- Closes a pocket in the outer face of a cast arm. Behind it lie a bearing trunnion and cables of up to 170 V, which fingers mustn't reach.
- Heights are from the arm's lower datum face, widths about its centreline.
- The pocket is 112 mm wide and runs from 40 to 278 mm, with corners of 12 mm below and 34 mm above. The trunnion's flange in it is 84 mm across and centred at 232 mm.
- The arm's flat face is about 135 mm wide and runs from 35 to 290 mm, with upper corners of 46 mm.
- M5 threads, 10 mm deep, lie on the centreline at 70 and 140 mm, level with the face.
- Service staff take it off. It sees hands, wiping and light knocks.
- 600 a year.

This is a flat lid, so I cut it by laser from 1.5 mm 5052-H32 and need no tool.

It is 124 mm wide and runs from 39 to 284 mm. That laps the pocket's rim by 6 mm at the sides and top, and leaves about 5 mm of the arm's face visible beside it. The upper corners, 40 mm, lie midway between those of pocket and arm. Below, the lap is only 1 mm, but the first screw is 31 mm away and holds that edge down.

On the centreline the trunnion leaves no place for a screw near the top. A push there lands on the rim, so the 144 mm beyond the screw at 140 mm don't have to carry it as a free tongue.

A pull is another matter. With screws on the centreline alone, 30 N at the top edge would bend those 144 mm up by 30 × 144³ / (3 × 70,000 × 34.9) = 12 mm, and a finger would get in to the cables. So two more M5 screws hold the top, at 266 mm and 42 mm to either side of the centreline. Midway between them the same pull lifts the edge by 30 × 84³ / (48 × 70,000 × 5.06) = 1 mm, even if only the 18 mm of lid above them carry it.

The arm needs threads for these two, and I ask its designer for them: M5, 10 mm deep, in 16 mm bosses that stand in the pocket's upper corners, level with the face. They clear the trunnion's flange by 4 mm. Four 5.5 mm holes in the lid take the screws, with room for the casting's tolerance.

The model, in build123d:

```python
"""Yoke cover."""

from build123d import *

YOKE_LOW = 743
YOKE_D = 136
ARM_TOP = 58
ARM_R = 46
TILT_Z = 975
TILT_H = TILT_Z - YOKE_LOW
POCKET_WALL = 12
POCKET_LOW = 40
YOKE_BOSSES = (70, 140)
TOP_BOSS = (42, 266)  # one to either side of the centreline; they hold the top edge against a pull
LID_T = 1.5
UP = (0, 0, 1)
ABOVE = (Align.CENTER, Align.CENTER, Align.MIN)
CUT = Mode.SUBTRACT
BOTH = (-1, 1)
DRILLED = []  # the hole table: every hole feature notes itself here


def outline(points):
    """A sketch through corners (x, y), or (x, y, radius) where one is rounded."""
    with BuildSketch() as s:
        flat = [p[:2] for p in points]
        turn = sum(a[0] * b[1] - a[1] * b[0] for a, b in zip(flat, flat[1:] + flat[:1]))
        Polygon(*(flat if turn > 0 else flat[::-1]), align=None)
        for x, y, r in (p for p in points if len(p) > 2):
            fillet(s.vertices().sort_by_distance((x, y, 0))[0], r)
    return s.sketch


def rounds(points, along, d, length, mode=Mode.ADD):
    with Locations(*[Plane(p, z_dir=along) for p in points]):
        Cylinder(d / 2, length, align=ABOVE, mode=mode)


def holes(points, out, d, depth, kind="drill", **more):
    """Holes that start at the points, on a face that looks toward out."""
    DRILLED.extend(dict(at=tuple(p), out=tuple(out), d=d, depth=depth, kind=kind, **more) for p in points)
    rounds(points, -Vector(out), d, depth, CUT)


def arm_outline(inset, low, *corner):
    """An arm seen along the tilt axis, from low up."""
    y, top = YOKE_D / 2 - inset, TILT_H + ARM_TOP - inset
    return outline([(-y, low, *corner), (y, low, *corner), (y, top, ARM_R - inset), (-y, top, ARM_R - inset)])


with BuildPart() as p:
    extrude(arm_outline(POCKET_WALL / 2, POCKET_LOW - 1, 8), LID_T)
    holes([(0, z, LID_T) for z in YOKE_BOSSES], UP, 5.5, LID_T)
    holes([(s * TOP_BOSS[0], TOP_BOSS[1], LID_T) for s in BOTH], UP, 5.5, LID_T)

result = p.part
```
